A quadcopter carries its 6 kg battery and gear strapped on the roof of its body, which at full throttle means 140 N. The roof rests on 5 mm round standoffs with M3 threads, measured from the body's centre (x right, y aft) at (±48.5, ±48), (±20.5, ±51), (±17, 131) and (±16, -101.5). At the last pair it rests on plain 5 mm round spacers, 8 mm long, over a 2 mm nose cover, so the threads there begin 10 mm below the roof. It must also shut in the side walls, whose line runs through (54, 50) and (35, 65), mirrored fore and aft, and narrows to x 25.5 at the tail. Straps are 20 to 25 mm wide. Battery leads have to pass down into the body, and a small receiver has M2 holes 18 mm apart. The battery needs a flat bed, outdoors, on 3,000 aircraft a year.

A flat bed rules out raised screw heads, and that sets the thickness. An M3 countersink is 1.8 mm deep, so a 2.5 mm plate still keeps 0.7 mm under it. I use phenolic laminate, routed and countersunk from above; its sharp edges still need easing where straps and leads rub.

The longest loaded span is 102 mm, between the standoffs fore and aft of the middle. There the slots leave about 78 mm of the 108 mm width. With 140 N spread over the span, the stress is 140 x 102/8/81 = 22 MPa, about a fifth of what the laminate takes.

Slots 42 mm long in the necks pass 25 mm straps, and 22 mm slots along the edges pass the narrower ones. Two larger slots, 38 x 9 mm, flank the middle. Four teardrop openings beside the centre line let the battery leads down. The receiver's two holes are at y 77.

The part in build123d (millimetres):

```python
"""Top plate. The battery deck, with flush screws, and slots for straps, ties and leads."""

from build123d import *

TOP_T = 2.5  # takes countersunk heads, so that the battery lies on a flat deck
M2_CLEAR = 2.2
M3_CLEAR = 3.2
CORNER_R = 3
MID_X, MID_Y, MID_R = 54, 50, 5
NECK_X, NECK_Y, NECK_R = 35, 65, 22
NECK_END_X, NECK_FRONT_Y, NECK_FRONT_R, NECK_REAR_Y, NECK_REAR_R = 34, -103, 8, 99, 4
BROW_X, BROW_Y, BROW_R = 23, -113.5, 4
TAIL_X, TAIL_FROM_Y, TAIL_TO_Y, TAIL_R = 26, 106, 136, 6
TOP_END_X, TOP_END_Y = 24, 142.5
CORNER_POST = (48.5, 48)
INNER_POST = (20.5, 51)
FRONT_POST = (16, -101.5)
REAR_POST = (17, 131)
SPINE_SLOT_L, SPINE_SLOT_W, SLOT_PITCH = 25, 5, 32
EDGE_SLOT_L, EDGE_SLOT_W = 22, 3.5
STRAP_SLOT_L, STRAP_SLOT_W, STRAP_SLOT_X = 38, 9, 26.5
STRAP_OUTER_R, STRAP_INNER_R = 2.5, 6
NECK_SLOT_L, NECK_SLOT_W, NECK_SLOT_X, NECK_SLOT_Y = 42, 4.5, 27.5, 77
TEARDROP = [(3, 51, 2), (9, 51, 4), (14.5, 56, 2.5), (13.5, 59.5, 1.5), (7, 59.5, 4), (3, 55, 4)]
CROSS_SLOT_L, CROSS_SLOT_W, CROSS_SLOT_R, CROSS_SLOT_X, CROSS_SLOT_Y = 16, 6, 2, 12.5, 115.5
TAIL_WINDOW = [(12, 127, 3), (12, 135.5, 3), (21.5, 135.5, 2), (21.5, 140, 2)]
PLUG_HOLE_L, PLUG_HOLE_W = 10, 8
TIE_SLOT_L, TIE_SLOT_W, TIE_SLOT_Y = 11, 2, -110
BROW_SLOT_L, BROW_SLOT_Y = 6, -102.5
RECEIVER_PITCH = 18
M3_SINK_D = 6.8


def pair(x, y):
    return [(x, y), (-x, y)]


def four(x, y):
    return [(x, y), (-x, y), (-x, -y), (x, -y)]


def mirrored_x(corners):
    return [(-x, y, r) for x, y, r in reversed(corners)]


def mirrored_y(corners):
    return [(x, -y, r) for x, y, r in reversed(corners)]


def both_sides(corners):
    return corners + mirrored_x([c for c in corners if c[0]])


def both_ends(corners):
    return mirrored_y([c for c in corners if c[1]]) + corners


def outline(corners):
    """A closed outline through corners (x, y, radius), counter-clockwise."""
    with BuildSketch() as sketch:
        Polygon(*[(x, y) for x, y, _ in corners], align=None)
        for x, y, radius in corners:
            if radius:
                fillet(sketch.vertices().sort_by_distance((x, y, 0))[0], radius)
    return sketch.sketch


BAY_POSTS = four(*CORNER_POST) + four(*INNER_POST)  # the eight round the middle
END_POSTS = pair(*REAR_POST) + pair(*FRONT_POST)
TAIL_FLANK = [(NECK_END_X, NECK_REAR_Y, NECK_REAR_R), (TAIL_X, TAIL_FROM_Y, TAIL_R), (TAIL_X, TAIL_TO_Y, TAIL_R)]


def top_outline():
    shoulder = [(MID_X, MID_Y, MID_R), (NECK_X, NECK_Y, NECK_R)]
    brow = [(BROW_X, BROW_Y, BROW_R), (NECK_END_X, NECK_FRONT_Y, NECK_FRONT_R)]
    return outline(both_sides(brow + both_ends(shoulder) + TAIL_FLANK + [(TOP_END_X, TOP_END_Y, CORNER_R)]))


def upright(points, z):
    return [Pos(x, y, z) for x, y in points]


inner, outer, end = STRAP_SLOT_X - STRAP_SLOT_W / 2, STRAP_SLOT_X + STRAP_SLOT_W / 2, STRAP_SLOT_L / 2
strap_slot = [(outer, -end, STRAP_OUTER_R), (outer, end, STRAP_OUTER_R), (inner, end, STRAP_INNER_R), (inner, -end, STRAP_INNER_R)]
shaped = [strap_slot, TEARDROP, mirrored_y(TEARDROP)]
with BuildPart() as plate:
    extrude(top_outline(), TOP_T)
    for corners in shaped + [mirrored_x(c) for c in shaped] + [both_sides(TAIL_WINDOW)]:
        extrude(outline(corners), TOP_T, mode=Mode.SUBTRACT)
    with BuildSketch():
        with GridLocations(0, SLOT_PITCH, 1, 3):
            SlotOverall(SPINE_SLOT_L, SPINE_SLOT_W, rotation=90)
        with GridLocations(2 * CORNER_POST[0], SLOT_PITCH, 2, 3):
            SlotOverall(EDGE_SLOT_L, EDGE_SLOT_W, rotation=90)
        with Locations(*four(NECK_SLOT_X, NECK_SLOT_Y)):
            SlotOverall(NECK_SLOT_L, NECK_SLOT_W, rotation=90)
        with Locations(*pair(CROSS_SLOT_X, CROSS_SLOT_Y)):
            RectangleRounded(CROSS_SLOT_L, CROSS_SLOT_W, CROSS_SLOT_R)
        with Locations((0, FRONT_POST[1])):
            SlotOverall(PLUG_HOLE_L, PLUG_HOLE_W)
        with Locations((0, TIE_SLOT_Y)):
            SlotOverall(TIE_SLOT_L, TIE_SLOT_W)
        with Locations(*pair(NECK_SLOT_X, BROW_SLOT_Y)):
            SlotOverall(BROW_SLOT_L, TIE_SLOT_W, rotation=90)
    extrude(amount=TOP_T, mode=Mode.SUBTRACT)
    with Locations(*upright(BAY_POSTS + END_POSTS, TOP_T)):
        CounterSinkHole(M3_CLEAR / 2, M3_SINK_D / 2, counter_sink_angle=90)
    with Locations(*pair(RECEIVER_PITCH / 2, NECK_SLOT_Y)):
        Hole(M2_CLEAR / 2)

result = plate.part
```
